At the top of a serving robot's mast, this part joins four upright steel tubes to the shoulders and the neck. From the mast's centre (x across, y back), the 20 mm tubes end under it at x ±40, y ±28 mm. On top stands the shoulder bar, a steel plate on edge, 8 mm thick and 154 long, from y −14 to −6; the loaded tray twists it forward with 28 N m. Two neck pillars, 16 mm across with M6 studs 12 mm long, stand at x ±28, y 9, and the eyes' cable with its plug rises between them. The robot's skirt is lowered over the finished mast, through an opening of 120 x 96 mm with 17 mm corners, which a slot of 160 x 20 mm widens for the bar. Production is 300 a year.

Tubes below and a bar above are all steel and want welding, so the cap is a flat mild steel plate, laser-cut and tapped.

Its outline is 114 x 90 mm with 14 mm corners. That leaves 3 mm to the skirt's opening all round, and a 7 mm ledge outside each tube for the weld bead.

The tray's twist goes from the bar into the front and rear tubes, 56 mm apart. The plate bends most just behind the bar, with 28,000 x 38/56 = 19,000 N mm. At 6 mm thick its stress is 19,000 / (114 x 6²/6) = 28 MPa. The same 6 mm gives the M6 studs 4 mm of thread beyond the 2 mm relief at their shoulders, enough for pillars that hold only the head, and the studs' ends may stick out into the free space below.

A 14 mm hole between the pillars, at y = 9, lets the cable and its plug up into the neck.

CAD program (CadQuery, mm):

```python
"""Mast cap."""

import cadquery as cq

NECK_Y = -8
MAST_Y = -17
CAP_LOOM_HOLE = 14
MAST_CAP, MAST_CAP_T = (114, 90, 14), 6
NECK_PILLAR_X = 28

NECK_PILLARS = [(side * NECK_PILLAR_X, NECK_Y - MAST_Y) for side in (1, -1)]

length, width, corner_radius = MAST_CAP

cap = (
    cq.Workplane("XY")
    .rect(length, width)
    .extrude(MAST_CAP_T)
    .edges("|Z")
    .fillet(corner_radius)
)
cap = (
    cap.faces(">Z")
    .workplane(origin=(0, 0, MAST_CAP_T))
    .pushPoints(NECK_PILLARS)
    .hole(6)
)
cap = (
    cap.faces(">Z")
    .workplane(origin=(0, 0, MAST_CAP_T))
    .pushPoints([(0, NECK_Y - MAST_Y)])
    .hole(CAP_LOOM_HOLE)
)

result = cap
```
